A small servo curls each digit of a robotic hand by reeling in a 0.7 mm braided line. Please design the drum.

Heights are from the servo's case, along its shaft. The servo turns 120°, gives 0.1 N m in use and 0.25 N m at stall, and may reach 72 °C. The line must travel 10.8 mm and pull at least 16 N in use. It leaves 1.9 mm up.

The drum is driven by the servo's own horn, between 0.4 and 3.8 mm up. The horn's hub is 5.6 mm across. Three arms, 3 mm wide and 1.5 mm thick, lie at its top and span 9.4 mm; the fourth is cut off. A flanged screw holds the horn down. A fixed wall of 7.1 mm radius surrounds the drum. The line must be replaceable. Twenty-five a year.

Travel and pull set the radius. Over 120°, 10.8 mm of line needs at least 5.2 mm; 16 N at 0.1 N m allows at most 6.2 mm. I take 6 mm to the line's centre, which gives 12.6 mm and 16.7 N.

The rim is 6.8 mm in radius. It leaves 0.3 mm to the wall, too little for a slack 0.7 mm line to slip through.

The horn drops into a fitted pocket and traps the drum beneath its arms. They only stop it from rising, so the drum is glued to the horn with epoxy, kept clear of the knot's pocket; otherwise it could sink 0.4 mm and rub on the servo's case. At stall each arm pushes with about 22 N on 2.9 mm², or 7 to 8 MPa. ABS bears that, and also the servo's heat. The knot sits in a 2 mm wide pocket where the fourth arm is missing, and a 1 mm slit leads the line to the groove. Both are open at the top. The part prints solid with the horn pocket upward.

The part in OpenSCAD (millimetres):

```openscad
// Spool. Captive under the horn, whose three arms drive it: about 8 MPa at stall.

$fn = 96;
eps = 0.01;

TENDON_D = 0.7;
SPOOL_R = 6;
SPOOL_RIM = 6.8;
SPOOL_LOW = 0.4;
GROOVE_Z = 1.9;
SPOOL_HIGH = 3.8;

// the servo's own cross horn, its arms trimmed
HORN_D = 5.6;
HORN_SPAN = 9.4;
HORN_ARM_W = 3;
HORN_ARM_T = 1.5;
HORN_PLAY = 0.1;

KNOT_R = 3.8;
KNOT_D = 2;

// Half round below the origin, straight sides up to height.
module u_shape(r, height) {
    circle(r);
    translate([-r, 0]) square([2 * r, height]);
}

module slot(length, width) {
    hull()
        for (side = [-1, 1])
            translate([side * (length - width) / 2, 0]) circle(d = width);
}

// One arm is cut off, where the spool's knot lies.
module horn_body(play = 0) {
    translate([0, 0, SPOOL_LOW - eps])
        cylinder(d = HORN_D + 2 * play, h = SPOOL_HIGH - SPOOL_LOW + 2 * eps);
    translate([0, 0, SPOOL_HIGH - HORN_ARM_T])
        linear_extrude(HORN_ARM_T + eps) {
            rotate(90) slot(HORN_SPAN + 2 * play, HORN_ARM_W + 2 * play);
            translate([-HORN_SPAN / 4, 0])
                slot(HORN_SPAN / 2 + 2 * play, HORN_ARM_W + 2 * play);
        }
}

floor_r = SPOOL_R - TENDON_D / 2;

difference() {
    rotate_extrude()
        polygon([
            [0, SPOOL_LOW],
            [SPOOL_RIM, SPOOL_LOW],
            [SPOOL_RIM, GROOVE_Z - 0.9],
            [floor_r, GROOVE_Z - 0.35],
            [floor_r, GROOVE_Z + 0.35],
            [SPOOL_RIM, GROOVE_Z + 1.1],
            [SPOOL_RIM, SPOOL_HIGH],
            [0, SPOOL_HIGH]
        ]);

    horn_body(HORN_PLAY);

    // pocket for the knot, and the slit that leads to it
    translate([KNOT_R, 0, GROOVE_Z - 0.5])
        linear_extrude(SPOOL_HIGH)
            rotate(90) u_shape(KNOT_D / 2, KNOT_R);
    translate([KNOT_R, -0.5, GROOVE_Z - 0.5])
        cube([SPOOL_RIM + 1 - KNOT_R, 1, SPOOL_HIGH]);
}
```
